The touch glass of a robot's face must be held on its shell, and dust kept out between glass and display. Positions are from the glass's centre, as across and up the face.

- Glass: 278 by 188 mm, 235 g. Each quarter of its outline is a Bézier curve with the points (0, 94), (118.2, 94), (137.6, 82.7), (139, 0).
- Shell and display front lie in one plane, 1 mm behind the glass. From 18 mm above the centre the shell curves away.
- The shell's opening reaches ±122.5 across and 79 down. It is open at the top.
- Display: 230 by 149 mm, with an active area of 217 by 136, both centred. The active area stays clear.
- A flat cable, 12 mm wide and 0.4 thick, leaves the glass's back at 118.5 across and passes straight through.
- The face slopes 51 degrees from level, indoors. It is wiped daily.
- 6,000 a year.

Holding and sealing are one job here if the seal is itself adhesive. Double-sided foam tape, 1 mm thick, fills the gap and gives way where shell and display are not quite level. It is cut on a steel-rule die, which suits a flat shape with two openings.

The outline runs 0.7 mm inside the glass, so no foam shows at the edge. The window is 220 by 139 mm, which gives the active area 1.5 mm of room all round. A window of exactly 217 by 136 mm would not keep it clear: the 1 mm corner radii would cover its corners by 0.4 mm, and any error in cutting or placing would hide a strip of the picture. The foam still covers the outer 5 mm of the display's 6.5 mm border and closes the dust path there.

On the shell it lands up to about 15 mm wide at both sides and below. The glass pulls down the slope with 0.235 × 9.81 × sin 51° = 1.8 N, which is very little for more than 4,000 mm² of adhesive. A slot of 1.5 by 13 mm lets the flat cable through between display and shell.

The model, in CadQuery:

```python
"""Face gasket. Adhesive foam that bonds the glass to the shell and keeps dust off the display.

The origin lies 122 mm below the glass's centre, in the plane of the shell; x runs across the face, y up it and z out toward the glass.
"""

import cadquery as cq

SIDES = (1, -1)
SCREEN_UP, GLASS_W, GLASS_H = 122, 278, 188
ACTIVE_AREA, WINDOW_ROOM = (217, 136), 1.5  # the room all round is for errors in cutting and placing
GASKET_T = 1
TOUCH_TAIL, TOUCH_TAIL_X = (0.4, 12, 12), 118.5


def corners(across, along):
    return [(sx * across / 2, sy * along / 2) for sy in SIDES for sx in SIDES]


def glass_outline(grow):
    x, y = GLASS_W / 2 + grow, GLASS_H / 2 + grow
    quarter = [(0, y), (0.85 * x, y), (0.99 * x, 0.88 * y), (x, 0)]
    return cq.Wire.assembleEdges(
        [
            cq.Edge.makeBezier([cq.Vector(sx * a, SCREEN_UP + sy * b, 0) for a, b in quarter])
            for sx, sy in corners(2, 2)
        ]
    )


def rounded_rect(width, height, radius):
    return cq.Sketch().rect(width, height).vertices().fillet(radius)


profile = (
    cq.Sketch()
    .face(glass_outline(-0.7))
    .push([(0, SCREEN_UP)])
    .face(rounded_rect(*(size + 2 * WINDOW_ROOM for size in ACTIVE_AREA), 1), mode="s")
    .reset()
    .push([(TOUCH_TAIL_X, SCREEN_UP)])
    .face(rounded_rect(1.5, TOUCH_TAIL[1] + 1, 0.5), mode="s")
    .reset()
    .clean()
)

result = cq.Workplane("XY").placeSketch(profile).extrude(GASKET_T)
```
